This part pushes the cartridge's piston, and the user draws it back by hand. The datum is its front end face, with the gun fully forward.

A 1.52 mm thick disc is held against that face by an M4 x 10 screw. Behind it, 247 mm of the part stands free under 1,000 N of thrust, with no sure side support at the disc. Then come two guides of 9.6 mm bore and two hardened plates. The plates' holes have flats 8.05 mm apart, above and below, and are 9.7 mm wide. The plates tilt to grip, and pinch the part with up to 6.8 kN. They must be able to grip it anywhere, and slide freely when square. A rubber drag block sits on the rear plate; its 8.7 mm hole must rub lightly on the part. The gun's other parts reach 314.5 mm behind the datum.

The rear end is the pull, must stay upright, and hangs the gun on ladder rungs up to 28 mm thick when drawn back. Outdoor use; 100,000 a year.

The holes' flats suggest hexagon bar, which can't turn in them and so keeps the pull upright. Stock of 7.94 mm across flats leaves 0.11 mm of play in the plates, and its 9.17 mm corners run freely in the guides.

Buckling settles the size. With the front end free and the guides taken as rigid, 247 mm of this bar holds about 2.0 kN, twice the thrust; 6.35 mm bar would hold only 0.83 kN. I use C45, hardened and tempered against the plates' bite, then zinc plated.

The straight part is 325 mm long, which clears the gun's other parts by 10 mm. There the bar bends upward through 172 degrees on a 20 mm centreline radius. That leaves a 32 mm gap for a rung, and a 9 mm tail to pull on.

A hooked rod can't be spun, so its front end is tapped while it stands still: M4, 10 mm deep in a 13 mm core hole. A cone takes the corners down to a 7.2 mm face, as a lead-in for the plates.

The part in CadQuery (millimetres):

```python
"""Rod. The origin is the end that the disc bears on."""

from math import cos, radians, sin, tan
import cadquery as cq

IN = 25.4
CUP_T = DISC_T = 1.52  # 16 gauge
BAY = 256
ROD_AF = 5 / 16 * IN
HOOK_X, HOOK_R, HOOK_ANGLE, HOOK_TAIL = 77.5, 20, 172, 9
TIP_D, TIP_ANGLE = 7.2, 60  # a lead-in for the plates and the drag block
SCREW_D = 4
TAP_L, CORE_D, CORE_L = 10, 3.3, 13  # the end is tapped, as a hooked rod cannot be spun
DISH = 7
SHOULDER_X = -BAY + DISH + DISC_T
ROD_L = HOOK_X - SHOULDER_X


def hook_point(angle):
    a = radians(angle)
    return ROD_L + HOOK_R * sin(a), HOOK_R * (1 - cos(a))


path = (
    cq.Workplane("XZ")
    .moveTo(0, 0)
    .lineTo(ROD_L, 0)
    .threePointArc(hook_point(HOOK_ANGLE / 2), hook_point(HOOK_ANGLE))
    .line(HOOK_TAIL * cos(radians(HOOK_ANGLE)), HOOK_TAIL * sin(radians(HOOK_ANGLE)))
    .wire()
)
rod = cq.Workplane("YZ").polygon(6, ROD_AF / cos(radians(30))).sweep(path)

tip = (
    cq.Workplane("XY")
    .polyline([(0, TIP_D / 2), (TIP_D / 2 / tan(radians(TIP_ANGLE)), TIP_D), (0, TIP_D)])
    .close()
    .revolve(360, (0, 0, 0), (1, 0, 0))
)
core = cq.Workplane("YZ").circle(CORE_D / 2).extrude(CORE_L)
thread = cq.Workplane("YZ").circle(SCREW_D / 2).extrude(TAP_L)

result = rod.cut(tip).cut(core).cut(thread)
```
